Three servo drives need a home above the wheel motors of a cart carrier, under its main deck. Design what holds them.

Datum is the deck's underside at the middle of the vehicle, x across, y forward. Four hexagon pillars hang from it at x ±150, y ±42. They are 40 long, with M5 threads in their lower ends. Each drive weighs 0.35 kg and is 32 high with its sockets. Its foot is 78 across and 104 fore and aft, with 4.5 mm holes at y ±47. They stand side by side at x −90, 0 and 90, sockets up, and shed heat through the foot.

The motors below reach 47 under the deck when the suspension swings, over y ±42 and out to x ±134. From there to x ±172 the gearboxes stay at least 57 under it. Bulkheads stand at y ±85. It's dry in there but it shakes. One per vehicle, 400 a year.

Height is what's scarce: the pillars put the upper face 40 below the deck and the motors reach up to 47, so there are 7 mm for the tray. A 4 mm sheet leaves 3 over the motors and 8 over the drives for their plugs.

I use 5052 aluminium because it spreads the drives' heat and bends without cracking. It is laser-cut, bent and anodised. The six M4 holes are drilled and tapped after bending: they end about 3 mm from the bends, which would pull them oval. Four millimetres also holds an M4 thread of more than five turns, so the six drive screws need no nuts underneath, where the motors are.

A flat strip 320 long would tremble between its pillars, so both long edges turn down 17 mm below the plate. They hang at y 56 to 60, outside the motors, where there is depth to use. At 120 wide with 4 mm inside bends, the top stays flat over 104, exactly the length of a drive's foot.

CAD program (build123d, mm):

```python
"""Drive tray. z = 0 is the plate's underside, 44 below the deck's underside; x and y are the vehicle's."""

from build123d import *

CLEAR = {3: 3.4, 4: 4.5, 5: 5.5, 6: 6.6, 8: 9, 10: 11}
BEND_R = {2: 2, 3: 4, 4: 4, 6: 6}  # inside radius by sheet thickness


def four(x, y):
    return [(x, y), (-x, y), (-x, -y), (x, -y)]


def around(centre, spots):
    return [(centre[0] + x, centre[1] + y) for x, y in spots]


TRAY_T = 4
TRAY_W = 120
TRAY_L = 320
TRAY_SCREWS = four(150, 42)
DRIVER_X = (90, 0, -90)
DRIVER_SCREWS = [(0, 47), (0, -47)]


def folded(plane, t, *corners):
    """Section of a bent sheet whose middle line runs through the corners."""
    with BuildSketch(plane) as section:
        with BuildLine():
            FilletPolyline(*corners, radius=BEND_R[t] + t / 2)
        trace(line_width=t)
    return section.sketch


side = (TRAY_W - TRAY_T) / 2
with BuildPart() as tray:
    extrude(folded(Plane.YZ, TRAY_T, (-side, -17), (-side, TRAY_T / 2), (side, TRAY_T / 2), (side, -17)), TRAY_L / 2, both=True)
    with Locations(*TRAY_SCREWS):
        Hole(CLEAR[5] / 2)
    with Locations(*[spot for x in DRIVER_X for spot in around((x, 0), DRIVER_SCREWS)]):
        Hole(4 / 2)

result = tray.part
```
